Needed at 1,800 a year: the base that carries two folding blades on a drone's motor. From the centre of its underside, it sits on the motor over a shaft head 8 mm across and 2 mm high, and two M3 screws 7.5 mm either side of centre hold it and a 2.5 mm thick cover plate whose underside is 11.4 mm up. On the same line, 22 mm out, each blade swings about 120 degrees either way on a 7 mm pin held here and in the plate; its root is 16 mm across and 5.5 mm thick, with a 0.8 mm washer above it and a spring washer below, 12 mm across and 1.7 mm high when pressed. Each blade pulls outward with 1.1 kN at 5,800 rpm, outdoors, and a folded blade needs a stop.

Blade pull settles the pin's seat. The blade's middle is 7.85 mm up, nearer to the plate, so about 480 N of the 1.1 kN comes down to this part. Each pin is pressed into a hole with 3.4 mm of metal under the spring washer's seat, 3.0 mm of it past the lead-in, so the bearing stress is 480 / (7 × 3.0) = 23 MPa.

The part is milled from flat 6061-T6 bar: a bar with round ends, 60 × 16 mm and 4.7 mm thick. Two posts, 14 × 6.6 mm, rise from it to 11.4 mm. The M3 screws run through them, so they clamp the plate on metal and leave the blades free to swing. The posts also stop the folded blades.

Each spring washer lies in a seat 12.2 mm wide and 1.3 mm deep. At its pressed height of 1.7 mm it holds the root 0.4 mm clear of the bar. An 8 mm centre hole locates the part on the shaft's head.

The model, in CadQuery:

```python
"""Propeller hub. Its two posts carry the plate, and stop the folded blades."""

import cadquery as cq

CLEAR = {2: 2.2, 2.5: 2.9, 3: 3.4, 4: 4.5}  # clearance holes
LEAD_IN = 0.4
SHAFT_HEAD_D = 8
PRESS = 0.02
BLADE_BOLT_R, HUB_W, HUB_T, HUB_POST, HUB_SCREW_R = 22, 16, 4.7, (14, 6.6), 7.5
ROOT_T = 5.5
WASHER_T = 0.8
BLADE_PIN_D = 7
ROOT_PLAY = 0.4
BLADE_SPRING_SEAT = (12.2, 1.3)
HUB_H = HUB_T + ROOT_PLAY + ROOT_T + WASHER_T

SCREWS = [(0, -HUB_SCREW_R), (0, HUB_SCREW_R)]
BLADE_PINS = [(0, -BLADE_BOLT_R), (0, BLADE_BOLT_R)]
seat_d, seat_depth = BLADE_SPRING_SEAT
pin_hole_d = BLADE_PIN_D - PRESS

plate = (
    cq.Workplane("XY")
    .slot2D(2 * BLADE_BOLT_R + HUB_W, HUB_W, 90)
    .extrude(HUB_T)
    .faces(">Z")
    .workplane(origin=(0, 0, HUB_T))
    .pushPoints(BLADE_PINS)
    .circle(seat_d / 2)
    .cutBlind(-seat_depth)
)
posts = cq.Workplane("XY").pushPoints(SCREWS).slot2D(*HUB_POST).extrude(HUB_H)

hub = (
    plate.union(posts)
    .faces("<Z")
    .workplane(origin=(0, 0, 0))
    .tag("bottom")
    .cskHole(SHAFT_HEAD_D, SHAFT_HEAD_D + 2 * LEAD_IN, 90)
    .workplaneFromTagged("bottom")
    .pushPoints(BLADE_PINS)
    .cskHole(pin_hole_d, pin_hole_d + 2 * LEAD_IN, 90)
    .workplaneFromTagged("bottom")
    .pushPoints(SCREWS)
    .hole(CLEAR[3])
)

result = hub
```
